You are designing one of the twelve poles of an axial motor. It stands on the housing's floor, which is the datum for heights.

Its face must lie 29.5 mm up, because the magnets pass at 30.5 mm and that gap matters most. The magnets cover a ring from 35 to 60 mm radius, with 0.78 T in the gap. Each pole has a 30° share of the ring. A coil on its bobbin surrounds the pole from 7.8 to 27.5 mm and takes up 5.1 mm all round, within the same 30°. Below it, a back ring 7.5 mm deep is glued round the pole and takes its flux sideways, at 200 Hz. One M3 cap screw, head 5.5 × 3 mm, enters the floor at 53 mm radius. The magnets pull with 142 N and push sideways with 23 N. Temperatures reach 135 °C. 24,000 a year.

Flux comes in along the axis and leaves sideways, so sheet steel would carry eddy currents in one direction or the other. The part is pressed from iron powder by the sintered-steel route, but with insulated grains and a cure instead of full sintering, which would fuse them. At 24,000 a year the press tool is cheap per piece.

Pressing along the axis wants a constant section, so the pole is a plain teardrop under a flat shoe. At a radius of 40 mm half the share is 40 × sin 15° = 10.35 mm. Less 5.1 mm for the coil, that leaves 5.25 mm, and I use 4.8 mm. The wide end grows to 7.4 mm.

The shoe is 2 mm thick and leaves slits of 1.4 mm to its neighbours. It gathers flux from 590 mm² into 267 mm², about 1.7 T, close to saturation. Two places are tighter. Beside the screw's sink only 248 mm² are left, and the shoe's overhang of 314 mm² feeds the pole through an edge of 64 × 2 mm. Both would need about 1.9 T, where pressed powder is saturated, so the shoe's rim may carry less than 0.78 T. The torque must be measured with poles machined from pressed blanks before the press tool is made. Shoe and foot are ground to 29.5 mm. The screw's head lies in a 4 mm sink, 1 mm below the face.

The model, in build123d:

```python
"""Tooth. Shoe and foot are ground, so that the floor which the foot stands on sets the air gap.

Drawn upside down: the face toward the magnets is at z = 0, and the foot, which stands on the floor, at z = 29.5.
The motor's axis is at x = -40. FLOOR_Z, YOKE_Z and SHOE_Z are depths behind the motor's mounting face.
"""

import math
from build123d import *

FLOOR_Z = 58
ACTIVE_OD = 120
ACTIVE_ID = 70
TEETH, TOOTH_H, SHOE_T, SLIT = 12, 22, 2, 1.4
TOOTH_X, TOOTH_L, TOOTH_R, TOOTH_ANGLE = 40, 12.4, 4.8, 12  # a wedge between two round ends
TOOTH_PCD = 106
TOOTH_SINK_D = 6
TOOTH_SINK = 4
LAMINATIONS = 15
LAMINATION_T = 0.5
EDGE = 0.3
CLEARANCE = {3: 3.4, 5: 5.5}  # ISO 273
SMALL = 3
YOKE_Z = FLOOR_Z - LAMINATIONS * LAMINATION_T
SHOE_Z = YOKE_Z - TOOTH_H
TOOTH_DEPTH = FLOOR_Z - SHOE_Z


def sin(angle):
    return math.sin(math.radians(angle))


def cos(angle):
    return math.cos(math.radians(angle))


def tan(angle):
    return math.tan(math.radians(angle))


def polar(radius, angle):
    return radius * cos(angle), radius * sin(angle)


UP = (Align.CENTER, Align.CENTER, Align.MIN)


def teardrop(radius):
    """The outline of a tooth or what lies round it; radius is that of the narrow end, at the origin."""
    wide = radius + TOOTH_L * sin(TOOTH_ANGLE)
    inner, outer = Vector(polar(radius, 90 + TOOTH_ANGLE)), Vector(TOOTH_L, 0) + polar(wide, 90 + TOOTH_ANGLE)
    with BuildSketch() as outline:
        with BuildLine():
            ThreePointArc(inner, (-radius, 0), (inner.X, -inner.Y))
            Line((inner.X, -inner.Y), (outer.X, -outer.Y))
            ThreePointArc((outer.X, -outer.Y), (TOOTH_L + wide, 0), outer)
            Line(outer, inner)
        make_face()
    return outline.sketch


def shoe_outline():
    """A tooth's face toward the magnets, about the centre of its narrow end."""
    half = 180 / TEETH
    apex = SLIT / 2 / sin(half)
    with BuildSketch() as shoe:
        with Locations((-TOOTH_X, 0)):
            Circle(ACTIVE_OD / 2 + 0.2)
            Circle(ACTIVE_ID / 2, mode=Mode.SUBTRACT)
            Polygon((apex, 0), (apex + ACTIVE_OD, -ACTIVE_OD * tan(half)), (apex + ACTIVE_OD, ACTIVE_OD * tan(half)), align=None, mode=Mode.INTERSECT)
        fillet(shoe.vertices(), 1.5)
    return shoe.sketch


with BuildPart() as tooth:
    extrude(shoe_outline(), amount=SHOE_T)
    extrude(teardrop(TOOTH_R), amount=TOOTH_DEPTH)
    chamfer(tooth.edges().group_by(Axis.Z)[-1], EDGE)
    with Locations((TOOTH_PCD / 2 - TOOTH_X, 0)):
        Cylinder(CLEARANCE[SMALL] / 2, TOOTH_DEPTH, align=UP, mode=Mode.SUBTRACT)
        Cylinder(TOOTH_SINK_D / 2, TOOTH_SINK, align=UP, mode=Mode.SUBTRACT)

result = tooth.part
```
